In a press actuator, a screw nut sits in a steel carrier that slides up and down a tube. This part keeps the nut in the carrier and meets the upper end stop. Heights are from the carrier's top face.
- Carrier: 108 mm outside, 80 mm bore, eight M6 threads 14 mm deep on a 94 mm circle, from 22.5°.
- Nut: 80 mm outside, end face 0.2 mm above the carrier. A 39 mm screw turns in it.
- Tube: 110 mm bore, with two fixed keys on ±y, 16 mm wide, inner faces 49 mm from the axis. They must not be touched.
- End stop: a rubber ring, 90 to 111 mm in diameter, 20.2 mm up when the ram is home. At least 9 mm of overtravel must remain.
- Load: ram and tool, about 65 kg, hang on the nut; slow bumps on the rubber.
- Needed: 300 a year.

The hanging load is only about 640 N, so plain C45 is enough, and a turned ring does the job. It is 108 mm outside like the carrier. The 68 mm bore leaves a 6 mm lip over the nut's edge. Because the nut stands 0.2 mm proud, the lip clamps it before the ring can touch the carrier.

At 10 mm thick, the ring leaves 10 mm of overtravel to the rubber. Its M6 x 16 screws are counterbored 6.2 mm deep, so the 6 mm heads lie just below the surface and the rubber meets the flat ring, not the screw heads. About 12 mm of each screw is in the carrier.

Two notches, 24 mm wide with their floor 48 mm from the axis, clear the keys by 4 mm on each side and 1 mm at the inner face.

CAD program (CadQuery, mm):

```python
"""Nut retainer. z = 0 is its underside, which lies on the nut, 0.2 mm above the carrier's top face."""

import cadquery as cq

metric = {3: (0.5, 3.4, 6.5, 5.5, 2.5), 4: (0.7, 4.5, 8, 7, 3), 5: (0.8, 5.5, 10, 8.5, 4), 6: (1, 6.6, 11, 10, 5),
          8: (1.25, 9, 15, 13, 6), 10: (1.5, 11, 18, 16, 8), 12: (1.75, 13.5, 20, 18, 10)}
lead_in = 0.6
carrier_d = 108
retainer_t = 10
retainer_bore = 68
retainer_screws = (94 / 2, 22.5, 360, 8)  # M6
notch_w, notch_floor, notch_r = 24, 48, 4.2
retainer_sink = 6.2

key_notches = (
    cq.Workplane("XY")
    .pushPoints([(0, notch_floor + notch_w / 2), (0, -notch_floor - notch_w / 2)])
    .rect(notch_w, notch_w)
    .extrude(retainer_t)
    .edges("|Z")
    .fillet(notch_r)
)

result = (
    cq.Workplane("XY")
    .circle(carrier_d / 2)
    .circle(retainer_bore / 2)
    .extrude(retainer_t)
    .faces("<Z")
    .edges()
    .chamfer(lead_in)
    .faces(">Z")
    .edges(cq.selectors.RadiusNthSelector(1))
    .chamfer(1)
    .faces(">Z")
    .edges(cq.selectors.RadiusNthSelector(0))
    .chamfer(lead_in)
    .cut(key_notches)
    .faces(">Z")
    .workplane(origin=(0, 0, retainer_t))
    .polarArray(*retainer_screws)
    .cboreHole(metric[6][1], metric[6][2], retainer_sink)
)
```
